Solder wire of 0.5 to 0.8 mm reaches the tip of our soldering robot through a short guide tube, and that tube is your part. Measure along its axis from the solder tip.

- At 20 mm a bought needle point screws onto its lower end: M3 stud, 4 mm long, with a foot 5 mm across. A cone in the stud, 2.5 mm across at its end, leads the wire into the point's bore. It's changed with the wire size.
- A PTFE feed tube, 3 mm outside and at most 2 mm inside, comes from above. It must hold by itself against the push of the wire, without a fitting, and may start no nearer than 45 mm in mid-adjustment.
- A clamping eye, 8 mm wide with a 5.1 mm cross hole, grips the part at 40.5 mm. The operator shifts the part in it by up to 5 mm either way.

The tip runs at up to 500 °C, and flux spatters. 300 a year.

The wire must never meet an edge that faces it. So the way through widens after the feed tube: from at most 2 mm there to 2.5 mm, which is also the core size of an M3 thread. One drill makes the bore, and both ends are then tapped M3.

The lower thread is 5 mm deep for the 4 mm stud, so the point's foot seats on the end face. The upper one is 8 mm deep. The soft PTFE tube is screwed straight into it, and the thread bites into its outside.

The outside is a plain 5 mm, which slides in the eye, matches the point's foot and leaves a 1 mm wall round the threads. At 34 mm long the part runs from 20 to 54 mm, so the eye still has metal under it at both ends of the adjustment.

Stainless 303 resists flux and carries little heat up to the PTFE.

The part in FreeCAD (millimetres):

```python
"""Needle. Leads the wire from the feed tube, which is screwed into its top, to the point, which is screwed into its foot. z = 0 is its lower end, 20 from the solder tip, and z runs up toward the feed tube."""

import FreeCAD as App
import Part
from FreeCAD import Vector

PITCH = {3: 0.5, 4: 0.7, 5: 0.8, 6: 1, 8: 1.25}
NEEDLE_D = 5
NEEDLE_S = (7, 20, 54)
POINT_STUD = 4
TUBE_D, TUBE_GRIP = 3, 8  # the PTFE feed tube is screwed so deep into the M3 thread at the top

top, core = NEEDLE_S[2] - NEEDLE_S[1], TUBE_D - PITCH[TUBE_D]
floor, roof = top - TUBE_GRIP, POINT_STUD + 1
needle = Part.makeCylinder(NEEDLE_D / 2, top)
needle = needle.cut(Part.makeCylinder(core / 2, top))
needle = needle.cut(Part.makeCylinder(TUBE_D / 2, roof))
needle = needle.cut(Part.makeCylinder(TUBE_D / 2, TUBE_GRIP, Vector(0, 0, floor)))

result = needle
Part.show(result)
```
